- Two of these keep a wafer cassette in place on the one below; 1,000 a year.
- Datum: the flat top edge of the lower cassette's aluminium wall, 12.6 mm thick.
- In that edge is a reamed hole, 4.5 mm wide and 9 mm deep, in which the piece must stay for good.
- The upper cassette comes down over it with a socket 6.5 mm wide and 7 mm deep.
- The walls' edges, not this piece, must carry the weight.
- Sideways shove: up to 90 N.
- Operators lower the cassette by hand, without seeing the socket.
- Cleanroom, frequent water wash.

It is a small round piece that wears against aluminium and is often wet, so I turn it from 303 stainless, which cuts freely, and passivate it.

The head is 6 mm wide, which gives 0.5 mm of play in the socket. It is 6 mm high and so ends 1 mm short of the socket's roof; the walls meet first and carry the weight. A 1 mm chamfer helps it find the hole and leaves 5 mm of straight height to hold sideways.

The shank is knurled to 4.56 mm and pressed into the 4.5 mm hole. It is 8 mm long, 1 mm less than the hole, so the shoulder under the head always seats on the edge and sets the height. A 0.4 mm chamfer starts it straight.

A shove of 90 N acting 5 mm up bends the shank with 450 N·mm; over 8.9 mm³ that is about 50 MPa.

CAD program (FreeCAD, mm):

```python
"""Stacking pin."""

import FreeCAD as App
import Part
from FreeCAD import Vector

PIN_D = 6
PIN_H = 6
PIN_TIP = 1
SHANK_D = 4.56
SHANK_L = 8
SHANK_TIP = 0.4

pin = Part.makeCylinder(PIN_D / 2, PIN_H)
shank = Part.makeCylinder(SHANK_D / 2, SHANK_L, Vector(0, 0, -SHANK_L))
pin = pin.fuse(shank).removeSplitter()

top = [e for e in pin.Edges if abs(e.CenterOfMass.z - PIN_H) < 1e-4]
pin = pin.makeChamfer(PIN_TIP, top)
bottom = [e for e in pin.Edges if abs(e.CenterOfMass.z + SHANK_L) < 1e-4]
pin = pin.makeChamfer(SHANK_TIP, bottom)

result = pin
Part.show(result)
```
